- Moves a tape drive's cartridge tray: 22 mm rearward, held 4.6 mm high, then down 4.6 while the slider runs 7 mm more. It must be able to press 0.2 lower.
- Datum: deck top z 0, tray centreline x 0, drive's face y 0; slider fully rearward.
- Deck pins, shoulder 4 x 1.25, head 7: (±40.5, 42), (−40.5, 85), (40.5, 101).
- Tray: outer faces x ±54, floor underside z 1.6; 3 mm pins at z 7.5, y 42 on both sides, 100 left, 76 right. Deck walls begin at x −55.8 and 55.4, a post on the left at −55.4, up to y 11.5.
- A 4 mm spring pushes rearward at (64, 89.5, 2.6) with up to 19 N, inside a rack that clears z 1.2 and pulls forward there with up to 30 N.
- Avoid 5 mm pins at (±28, 25), motor screws within x ±17 up to y 70.5, an eject switch 2.3 high at x 25.5 to 32.5, y 9 to 13.5, cheeks ending at y 7.7, and a latch on the tray's left side, y 54.7 to 86.5, z 11 to 19.
- Sensors in the deck at (−35.5, 90) and (−35.5, 117) see its rear edge 1 mm before either end of its travel.
- 10,000 a year, greased.

Only 1.4 mm is free between tray and deck wall on the right, so the sides must be thin sheet. I take 1 mm S355, cut and bent in a progressive die and zinc coated. It leaves 0.2 mm on each side there.

Each cam slot is 3.3 wide for a 3 mm pin. It falls 4.6 in 7 mm, 33 degrees, and runs on for 1 mm; less the slider's lift and play, that presses the tray 0.2 lower. The rear two are open at the top and the front two at the walls' front edge, to let the pins in at assembly.

The push comes 23.5 mm outside the right-hand deck pins. These, 59 apart, do the guiding in slots of 4.3; the left slots are 5.2 and only hold the slider down. It would jam only at a friction of 59 / (2 x 23.5) = 1.26. But the rack's pull forward turns the slider in its slots, and at the deck's post, 30.5 mm ahead of the front pin, the left wall swings out by 0.15 + 30.5 x 0.3 / 59 = 0.31 mm. Only 0.2 is free there, so the wall's front edge could catch on the post as the tray comes out. I have asked the deck's designer to set the post back to x −55.8, in line with the deck wall, which leaves 0.6.

The floor is open for 66 mm across, up to y 103. Fully forward, its rear bar stops 3.5 mm behind the motor's screws. A flat arm passes under the rack and ends in an upright tab for the spring. When the cams lift the slider to the pins' heads, the arm's top comes to z 1.25 and would rub on a rack that clears only 1.2. I have asked the rack's designer to cut its underside back to 1.4 over the whole arm, its nose included, and to leave the nose's top where it is; that leaves 0.15. The model shows only the slider. The left wall is cut away round the latch.

CAD program (FreeCAD, mm):

```python
"""Cam slider, fully rearward. The tray's centreline is at x 59, the drive's face at y 0 and the deck's top at z 10."""

import math

import FreeCAD as App
import Part
from FreeCAD import Vector

T = 1
MID = 59
DECK = 10
SEAT = 13
TRAY_IN = 53
DRAW, RUN, DROP, RESERVE, OVERRUN = 22, 7, 4.6, 1, 1.5  # the cams have a reserve and the slider runs on, so that they take up all play and clamp the cartridge on its seats
PIN_D, PIN_Z, PIN_Y, SAG = 3, 17.5, 42, RESERVE * DROP / RUN
TRAY_PINS = (-1, PIN_Y), (1, PIN_Y), (-1, 100), (1, 76)
CAM_IN, CAM_Y, CAM_TOP, STROKE = TRAY_IN + T + 0.2, (37, 118), 27, DRAW + RUN
GUIDE_PINS = [(MID + s * 40.5, y) for s, y in ((-1, 42), (-1, 85), (1, 42), (1, 101))]
CATCH_SCREWS = (57.2, 62.4)
RACK_X = 123
LUG_Y = 90.5
GUIDE_PIN = (3.04, 4.5, 4, 1.25, 7, SEAT - DECK - 1.25)
X, Y, Z = Vector(1, 0, 0), Vector(0, 1, 0), Vector(0, 0, 1)


def slot(start, end, width, normal):
    """A slot through one sheet, with its end arcs centred on start and end."""
    along = (end - start).normalize() * (width / 2)
    side = normal.cross(along)
    outline = Part.Wire([
        Part.LineSegment(start - side, end - side).toShape(),
        Part.Arc(end - side, end + along, end + side).toShape(),
        Part.LineSegment(end + side, start + side).toShape(),
        Part.Arc(start + side, start - along, start - side).toShape(),
    ])
    return Part.Face(outline).extrude(normal * T)


def folded(origin, axis, end, corner, top):
    """Section of a sheet that lies on the deck from end to corner and is bent up there to the inner radius T."""
    t = math.copysign(T, corner - end)
    c = math.sqrt(0.5)

    def point(u, z):
        return origin + axis * u + Z * z

    def bend(r):
        return point(corner - 2 * t + r * c * t, DECK + 2 * T - r * c * T)

    p = [
        point(end, DECK),
        point(corner - 2 * t, DECK),
        point(corner, DECK + 2 * T),
        point(corner, top),
        point(corner - t, top),
        point(corner - t, DECK + 2 * T),
        point(corner - 2 * t, DECK + T),
        point(end, DECK + T),
    ]
    return Part.Face(Part.Wire([
        Part.LineSegment(p[0], p[1]).toShape(),
        Part.Arc(p[1], bend(2), p[2]).toShape(),
        Part.LineSegment(p[2], p[3]).toShape(),
        Part.LineSegment(p[3], p[4]).toShape(),
        Part.LineSegment(p[4], p[5]).toShape(),
        Part.Arc(p[5], bend(1), p[6]).toShape(),
        Part.LineSegment(p[6], p[7]).toShape(),
        Part.LineSegment(p[7], p[0]).toShape(),
    ]))


def rounded(box, axis, radius):
    """The box with its edges along axis rounded."""
    edges = [e for e in box.Edges if abs(e.tangentAt(e.FirstParameter).dot(axis)) > 0.9]
    return box.makeFillet(radius, edges)


wall = CAM_IN + T / 2
slider = Part.makeBox(2 * CAM_IN - 4, CAM_Y[1] - CAM_Y[0], T, Vector(MID - CAM_IN + 2, CAM_Y[0], DECK))
tongue = Part.makeBox(
    11, GUIDE_PINS[3][1] + STROKE + 10 - CAM_Y[1], T, Vector(GUIDE_PINS[3][0] - 11 / 2, CAM_Y[1] - 5, DECK)
)
slider = slider.fuse(rounded(tongue, Z, 3))
for side, end in (-1, 111), (1, LUG_Y - 4.5):
    section = folded(Vector(0, CAM_Y[0], 0), X, MID, MID + side * (CAM_IN + T), CAM_TOP)
    slider = slider.fuse(section.extrude(Y * (end - CAM_Y[0])))
lug = Part.Face(Part.makePolygon([
    Vector(MID + 40, LUG_Y + 2, DECK),
    Vector(RACK_X + 2, LUG_Y + 2, DECK),
    Vector(RACK_X + 2, LUG_Y + 7, DECK),
    Vector(MID + 40, LUG_Y + 11.5, DECK),
    Vector(MID + 40, LUG_Y + 2, DECK),
])).extrude(Z * T)
slider = slider.fuse(lug)
rest = folded(Vector(RACK_X - 2, 0, 0), Y, LUG_Y + 4, LUG_Y - T, DECK + 4.2).extrude(X * 4)
slider = slider.fuse(rest).removeSplitter()  # the rack's spring bears here

window = Part.makeBox(66, 103, T, Vector(MID - 66 / 2, 0, DECK))
slider = slider.cut(rounded(window, Z, 6))
catch_y = CATCH_SCREWS[0] - 2.7 - OVERRUN, TRAY_PINS[2][1] - RUN + PIN_D / 2
catch = Part.makeBox(T, catch_y[1] - catch_y[0], 21, Vector(MID - wall - T / 2, catch_y[0], 19))
slider = slider.cut(rounded(catch, X, 1))  # room for the catch

for x, y in GUIDE_PINS:  # the pins beside the rack guide it; the others only hold it down
    play = 0.3 if x > MID else 1.2
    start, end = Vector(x, y - OVERRUN + play / 2, DECK), Vector(x, y + STROKE, DECK)
    slider = slider.cut(slot(start, end, GUIDE_PIN[2] + play, Z))

for side, y in TRAY_PINS:  # each cam has a way in for the tray's pin, which the guide pins then put out of reach
    way = (y + RUN, PIN_Z + DROP), (y - RESERVE, PIN_Z - SAG), (y - RUN, PIN_Z - SAG), (y - RUN, CAM_TOP)
    x = MID + side * wall - T / 2
    for start, end in zip(way, way[1:]):
        slider = slider.cut(slot(Vector(x, *start), Vector(x, *end), PIN_D + 0.3, X))

result = slider.removeSplitter()
Part.show(result)
```
